Please design the floor that carries the electronics in a survey drone's fuselage.

It spans two upright side plates, 3 mm thick, with inner faces 60 mm either side of the centreline. Each plate has two slots, 24.4 mm long and 3.3 mm high, centred at y 240 and y 316 (y runs aft from the wing's leading edge). The plates end at y 339, and a payload tray ends at y 198.

On top goes a circuit board centred at y 244, on six M3 spacers screwed from below. They stand at x ±33, y 209; x ±27, y 244; and x ±30, y 275.5. Behind it an autopilot sits on a pad 90 wide and 40 long, centred at y 316. With their plugs and leads they weigh about 0.3 kg, and hard landings reach 10 g. The floor is glued in, and mass matters. We build 400 drones a year.

Slots 3.3 mm high suit a 3 mm sheet. Plywood is light and stiff at that thickness and takes glue, and a laser cuts the whole part flat, with no tool to pay for.

The plate is 120 mm wide, to fit between the side plates, and runs from y 199 to 338. Two 24 mm tabs on each side reach 2.8 mm into the slots, so they don't stand out beyond the 3 mm plates. Their corners are chamfered by 1 mm to find the slots.

Six 3.4 mm holes take the spacer screws. Between them a 40 × 72 mm window saves mass, with 10 mm corner radii. It leaves 67 mm of plate along y to carry the load across: 30 N × 120 mm / 4 = 900 N·mm, over 67 × 3²/6 = 100 mm³, is 9 MPa. The rear part stays whole under the autopilot's pad.

CAD program (CadQuery, mm):

```python
"""Deck."""

import cadquery as cq

PORT, STARBOARD = 1, -1
SIDES = (PORT, STARBOARD)
BAY_X = 63
PLY = 3
TAB = 24
DECK_TABS = (240, 316)
TAB_LEAD = 1
DECK_Y = (199, 338)
BOARD_Y = 244
BOARD_HOLES = [(side * x, y) for x, y in ((33, -35), (27, 0), (30, 31.5)) for side in SIDES]


def tabbed(span, tabs):
    """A plate between the stiffeners, with chamfered tabs into their slots."""
    tab = (
        cq.Workplane("XY")
        .rect(2 * BAY_X - 0.4, TAB)
        .extrude(PLY)
        .edges("|Z")
        .chamfer(TAB_LEAD)
    )
    plate = (
        cq.Workplane("XY")
        .center(0, sum(span) / 2)
        .rect(2 * (BAY_X - PLY), span[1] - span[0])
        .extrude(PLY)
    )
    for y in tabs:
        plate = plate.union(tab.translate((0, y, 0)))
    return plate


board = cq.Workplane("XY", origin=(0, BOARD_Y, 0))
opening = board.rect(40, 72).extrude(PLY).edges("|Z").fillet(10)
holes = board.pushPoints(BOARD_HOLES).circle(1.7).extrude(PLY)

result = tabbed(DECK_Y, DECK_TABS).cut(opening).cut(holes)
```
